The back of an office chair needs a frame that holds a mesh panel and stands on the two front leg tubes, 32 × 20 mm with 1.5 mm walls, whose centrelines are 476 mm apart and rise rearwards at 35°. The datum lies midway between the tubes, 45 mm before their ends; each tube has a 4.5 mm hole in its underside, 10 mm down the tube from the datum, and the panel, 445 mm wide and bowed by about 32, is held at ten points: 70 mm either side at heights 286 and −26, and 200 either side at 260, 140 and 20. There, bosses on the panel's rim end 13 mm behind the frame's front face and take 4.2 × 13 mm thread-forming screws with 8 mm heads; the rest of the panel ends 6.5 mm behind that face. A sitter pushes rearwards with 560 N, 210 mm above the datum; 30,000 a year, indoors and in full view.

Each side takes 280 N × 210 mm ≈ 59 N·m at its tube, and almost nothing at the top. So the frame is an open channel, 48 mm deep near the tubes and about 17 at the top, in PA6-GF30 with walls of about 3.5 mm.

Sockets 45 mm deep are pressed over the tubes and grip them on crush ribs, which take up the tubes' tolerance. Each rib overlaps a tube of nominal size by 0.19 mm. With 0.04 mm, a tube 0.2 mm under size, so 0.1 mm a side, would sit loose; with 0.19 mm, 0.09 mm is left to grip it. The ribs are chamfered at the mouth to lead the tube in. The force that presses the back on is to be tested. A tongue inside each tube reaches 19 mm past the socket's mouth and takes a screw through the tube's hole, so the back can't be pulled off.

The mould opens along the sockets, at 35°. The window is drawn in the same direction, so no side cores are needed. Wells in the rear take the panel's ten screws. Their 5 mm holes and the tongues' 3.5 mm pilot holes point other ways and are drilled in a jig. I estimate 43 MPa above the sockets, to be tested.

CAD program (FreeCAD, mm):

```python
"""Back frame."""

from math import copysign, cos, radians, sin, sqrt, tan
import FreeCAD as App
import Part
from FreeCAD import Vector

TUBE_W, TUBE_R = 32, 8
TUBE_T, TUBE_WALL = 20, 1.5
FRONT_Y = 238
RISE = 35
PILOT_D = 3.5
SCREW_AT = 10
FIT = 0.3
FLOAT = 0.5
RIB_D, RIB_LEAD = 3, 0.5  # crush ribs, and the chamfer that leads the tube in
TIGHT, TONGUE_TIGHT = 0.19, 0.04  # how far each rib overlaps a nominal tube, in the socket and on the tongue
SIDES = (-1, 1)  # the sitter's right, then left
BACK = {-80: (-66, -80), -20: (-35, -77), 20: (-20, -68), 60: (-12, -57), 100: (-15, -55), 140: (-24, -61), 180: (-37, -70),
        220: (-51, -80), 260: (-66, -92), 300: (-82, -101), 340: (-99, -112)}  # z: front and rear face at the sides
BACK_HALF, BACK_BOW, BACK_WALL, BACK_EDGE, BACK_DRAFT = 227, 32, 3.5, 8, 1
BACK_OUTLINE = dict(half=BACK_HALF, top=(316, 302, 20), bottom=(-54, -16, 12))  # z in the middle, z at the corners, radius of the corners
WINDOW = dict(half=186, top=(257, 266, 25), bottom=(-10, 39, 40))  # at WINDOW_X, and drawn along the sockets
WINDOW_X = -100
SOCKET_W, SOCKET_OUT, SOCKET_R, SOCKET_L, SOCKET_DEPTH = 40.5, 14.4, 11, 45.5, 45
FLARE = [(-2, [(5, 82), (-36, 78), (-34, 42), (5, 20)]), (21, [(5, 34), (-23, 36), (-25, 32), (5, 20)])]  # out from the side wall; corners (x, z)
FLARE_ROOM = [(-5, [(20, 82), (-33, 77), (-31, 44), (20, 10)]), (18, [(20, 33), (-20, 35), (-22, 31), (20, 10)])]
TONGUE_W, TONGUE_T, TONGUE_OUT, GUSSET_T = 9, 9, 19, 4
RIM_T = 4
MESH_T = 1
MESH_PROUD = 1.5
BOSS_END = 13
WELL_FLOOR = 3
RIM_CLEAR_D = 5
RIM_SCREWS = [(side * y, z) for side in SIDES for y, z in ((70, 286), (200, 260), (200, 140), (200, 20), (70, -26))]


def polar(length, angle):
    return Vector(length * cos(radians(angle)), 0, length * sin(radians(angle)))


def slope(angle):
    return tan(radians(angle))


BORE_W = TUBE_W - 2 * TUBE_WALL
RIB_SUNK = RIB_D / 2 - TIGHT
SPIGOT_RIB = (RIB_D / 2 - TONGUE_TIGHT - BORE_W / 2, 0)
CORNER_RIB = (TUBE_W / 2 - TUBE_R + (TUBE_R + RIB_SUNK) * cos(radians(25)), TUBE_T / 2 - TUBE_R + (TUBE_R + RIB_SUNK) * sin(radians(25)))
SOCKET_RIBS = [(way * x, way * y) for way in SIDES for x, y in ((0, TUBE_T / 2 + RIB_SUNK), CORNER_RIB, (-CORNER_RIB[0], CORNER_RIB[1]))]
HEM_FACE = MESH_PROUD - 2 * MESH_T - RIM_T
LIP_FRONT = HEM_FACE - 2 * MESH_T
ALONG_SOCKET = App.Placement(
    Vector(0, FRONT_Y, 0), App.Rotation(polar(1, 90 - RISE), Vector(0, -1, 0), polar(1, -RISE), "ZXY"))  # z runs out of the mouth
FACING_FRONT = App.Rotation(Vector(0, 1, 0), Vector(0, 0, 1), Vector(1, 0, 0), "ZXY")


def along_socket(s):
    """The socket's plane, moved toward the mouth by s."""
    return App.Placement(ALONG_SOCKET.multVec(Vector(0, 0, s)), ALONG_SOCKET.Rotation)


def closed_wire(parts):
    """A wire through arcs (three points) and corners (one point), with lines across the gaps."""
    edges = []
    for points, following in zip(parts, parts[1:] + parts[:1]):
        if len(points) == 3:
            edges.append(Part.Arc(*points).toShape())
        if points[-1].distanceToPoint(following[0]) > 1e-6:
            edges.append(Part.makeLine(points[-1], following[0]))
    return Part.Wire(edges)


def section(plane, w, t, lower_r, upper_r=0, x=0, y=0):
    """A rectangle placed on the plane, with its lower and upper corners rounded."""
    parts = []
    for i, j, r in ((-1, -1, lower_r), (1, -1, lower_r), (1, 1, upper_r), (-1, 1, upper_r)):
        corner = Vector(x + i * w / 2, y + j * t / 2, 0)
        if r:
            middle = corner - Vector(i, j, 0) * (r * (1 - sqrt(0.5)))
            arc = [corner - Vector(i * r, 0, 0), middle, corner - Vector(0, j * r, 0)]
            parts.append(arc[::-1] if i == j else arc)
        else:
            parts.append([corner])
    wire = closed_wire(parts)
    wire.Placement = plane
    return wire


def oval(plane, w, t, r, x=0):
    return section(plane, w, t, r, r, x)


def skin(*wires, ruled=True):
    return Part.makeLoft(list(wires), True, ruled, False, 8)


def tapered(s, w, t, r, length, draft=0.5, x=0):
    """A rounded bar along the socket that narrows away from s."""
    less = 2 * abs(length) * slope(draft)
    return skin(oval(along_socket(s), w, t, r, x), oval(along_socket(s + length), w - less, t - less, r - less / 2, x))


def peg(at, direction, d, length):
    return Part.makeCylinder(d / 2, length, at, direction)


def crush_rib(plane, x, y, length, seam=0):
    """A round rib without draft. Its seam is turned to the side that sinks in."""
    rib = Part.makeCylinder(RIB_D / 2, length, Vector(x, y, 0))
    rib.rotate(Vector(x, y, 0), Vector(0, 0, 1), seam)
    rib.Placement = plane.multiply(rib.Placement)
    return rib


def chamfer_end(bar, size):
    """Chamfer the end that points out of the socket."""
    end = max(bar.Faces, key=lambda face: face.CenterOfMass.dot(polar(1, -RISE)))
    return bar.makeChamfer(size, end.Edges)


def row_x(y, z, face):
    """Where the back's front (0) or rear (1) face lies, at one of its rows."""
    radius = (BACK_HALF**2 + BACK_BOW**2) / (2 * BACK_BOW)
    return BACK[z][face] - BACK_BOW + radius - sqrt(radius**2 - y**2)


def layer(front, rear, faces=(0, 0)):
    """What lies between two of the back's faces, each moved forward by so much."""
    edge, wires = BACK_HALF + 60, []
    for z in BACK:
        a, b = ([Vector(row_x(y, z, face) + shift, y, z) for y in (-edge, 0, edge)] for face, shift in zip(faces, (front, rear)))
        wires.append(closed_wire([a, b[::-1]]))
    return skin(*wires, ruled=False)


FRONT_LAYER = layer(0, -1)


def face_x(y, z):
    """Where the back's front face lies."""
    inside = Part.makeLine(Vector(-300, y, z), Vector(300, y, z)).common(FRONT_LAYER)
    return max(v.X for v in inside.Vertexes)


def outline_end(x, half, middle, corner, r, way):
    """The arc across the top (way 1) or the bottom (way -1) of an outline, between its rounded corners."""
    bend = (half**2 + (middle - corner) ** 2) / (2 * (middle - corner))  # negative where the arc's centre lies above it
    centre = Vector(x, 0, middle - bend)
    reach = bend - way * r
    at = centre + Vector(0, half - r, copysign(sqrt(reach**2 - (half - r) ** 2), bend))
    side = at + Vector(0, r, 0)
    tip = centre + (at - centre) * (bend / reach)
    knee = at + ((side - at) + (tip - at)).normalize() * r
    first = [Vector(x, way * p.y, p.z) for p in (side, knee, tip)]
    last = [Vector(x, -p.y, p.z) for p in first[::-1]]
    return [first, [first[-1], Vector(x, 0, middle), last[0]], last]


def back_outline(x, inset, half, top, bottom, drop=0):
    y, down = half - inset, drop - inset
    return closed_wire(
        outline_end(x, y, top[0] - inset, top[1] - inset, max(top[2] - inset, 3), 1)
        + outline_end(x, y, bottom[0] - down, bottom[1] - down, max(bottom[2] - inset, 3), -1))


def outline_prism(inset, drop=0):
    """The back's outline drawn along x, wider toward the front by the draft."""
    return skin(*[back_outline(x, inset - (x + 40) * slope(BACK_DRAFT), **BACK_OUTLINE, drop=drop) for x in (-160, 60)])


def window_prism(outset):
    """The window, drawn along the sockets as the mould opens."""
    return skin(*[back_outline(x, (x + 60) * slope(1.5 * BACK_DRAFT) - outset, **WINDOW).translated(Vector(0, 0, (WINDOW_X - x) * slope(RISE)))
                  for x in (-160, 20)])


def above_hem():
    """All that lies above the back's curved lower edge."""
    middle, corner, _ = BACK_OUTLINE["bottom"]
    radius = (BACK_HALF**2 + (corner - middle) ** 2) / (2 * (corner - middle))
    return Part.makeCylinder(radius, 400, Vector(-250, 0, middle + radius), Vector(1, 0, 0))


def socket_section(s, width, out, r):
    """A D that stands on the back's side wall. Its top and its underside have draft toward different halves."""
    height = out + FRONT_Y - BACK_HALF + 6
    return section(along_socket(s), width, height, r, x=-(s + SOCKET_L / 2) * slope(0.6), y=height / 2 - out)


def socket():
    return skin(socket_section(0, SOCKET_W, SOCKET_OUT, SOCKET_R), socket_section(-SOCKET_L, SOCKET_W, SOCKET_OUT - 0.5, SOCKET_R),
                socket_section(-SOCKET_L - 2.4, SOCKET_W - 6, SOCKET_OUT - 5, SOCKET_R - 3))


def socket_bore():
    """For the 32 x 20 leg tube; its corners beside the frame's wall are cored out."""
    wires = []
    for s in (0, SOCKET_DEPTH + 1):
        more = FIT + 2 * s * slope(0.5)
        wires.append(section(along_socket(s - SOCKET_DEPTH), TUBE_W + more + FLOAT, TUBE_T + more, TUBE_R + more / 2, 2.5))
    return skin(*wires)


def flare(rows):
    """The blend from the side wall out to the socket."""
    return skin(*[Part.makePolygon([Vector(x, BACK_HALF + y, z) for x, z in corners + corners[:1]]) for y, corners in rows])


def flare_room():
    """The blend's hollow, which opens to the front above the socket."""
    above_socket = Part.makeBox(400, 400, 200, Vector(-200, -200, 0))
    above_socket.Placement = App.Placement(
        ALONG_SOCKET.multVec(Vector(SOCKET_W / 2, 0, 0)), App.Rotation(Vector(0, 0, 1), polar(1, 89.4 - RISE)))
    return flare(FLARE_ROOM).common(above_socket)


def well(y, z, d, start):
    """A screw's recess in the rear of the frame; its top slopes with the mould's draw."""
    ends = [(face_x(y, z) - BOSS_END - start - depth, 0.5 + depth * slope(RISE + 3), d + depth / 25) for depth in (0, 50)]
    return skin(*[oval(App.Placement(Vector(x, y, z + rise / 2), FACING_FRONT), w, w + rise, w / 2 - 0.1) for x, rise, w in ends])


def both_sides(solid):
    return solid.fuse(solid.mirror(Vector(0, 0, 0), Vector(0, 1, 0)))


def tub(wall, front):
    """The back's body, or the room inside it, with its rear edge rounded."""
    body = outline_prism(wall, drop=20).common(layer(front, 1.1 * wall, (0, 1))).Solids[0]
    broad_faces = sorted(body.Faces, key=lambda face: face.Area)[-2:]
    rear = min(broad_faces, key=lambda face: face.CenterOfMass.x)
    return body.makeFillet(BACK_EDGE - wall, rear.Edges)


def tongue():
    """Inside the tube, it takes the screw. A gusset stiffens it, and a rib bears on the tube's wall."""
    floor, length = along_socket(-SOCKET_DEPTH), SOCKET_DEPTH + TONGUE_OUT
    bar = tapered(-SOCKET_DEPTH, TONGUE_T, TONGUE_W, 2, length, x=(TONGUE_T - BORE_W) / 2 + FIT)
    bar = chamfer_end(bar, 1.2)
    gusset = skin(oval(floor, BORE_W - TONGUE_T + 2, GUSSET_T, 1, x=TONGUE_T / 2 - 2),
                  oval(along_socket(SCREW_AT / 2), 3, GUSSET_T - 1, 1, x=TONGUE_T - BORE_W / 2 - 2.5))
    return bar.fuse(gusset).fuse(crush_rib(floor, *SPIGOT_RIB, length - RIB_D))


frame = (
    tub(0, 20)
    .common(above_hem())
    .fuse(both_sides(flare(FLARE)))
    .cut(layer(60, 0))
    .cut(both_sides(flare_room()))
    .fuse(both_sides(socket()))
    .cut(tub(BACK_WALL, 60))
    .cut(both_sides(socket_bore()))
)

# Crush ribs grip each tube
frame = frame.fuse(both_sides(tongue()))
for x, y in SOCKET_RIBS:
    rib = crush_rib(along_socket(-SOCKET_DEPTH), x, y, SOCKET_DEPTH - 1, seam=180 if x < 0 else 0)
    frame = frame.fuse(both_sides(chamfer_end(rib, RIB_LEAD)))

# A lip round the window, notched for the rim's lowest bosses, and wells for the rim's screws
lip = window_prism(BACK_WALL).common(layer(LIP_FRONT, 2, (0, 1)))
for y, z in RIM_SCREWS:
    if z < 0:
        x = face_x(y, z) - BOSS_END
        notch = well(y, z, 11, 0)
        notch.rotate(Vector(x, y, z), Vector(0, 1, 0), 180)
        lip = lip.cut(notch)
frame = frame.fuse(lip)
for y, z in RIM_SCREWS:
    frame = frame.fuse(well(y, z, 14, 0).common(layer(0, 2, (0, 1))))
frame = frame.cut(window_prism(0))
for y, z in RIM_SCREWS:
    frame = frame.cut(well(y, z, 8.8, WELL_FLOOR))

for y, z in RIM_SCREWS:
    frame = frame.cut(peg(Vector(face_x(y, z), y, z), Vector(-1, 0, 0), RIM_CLEAR_D, BOSS_END + WELL_FLOOR + 1))
frame = frame.cut(both_sides(peg(along_socket(SCREW_AT).Base, polar(-1, 90 - RISE), PILOT_D, TUBE_W / 2)))

result = frame.removeSplitter()
Part.show(result)
```
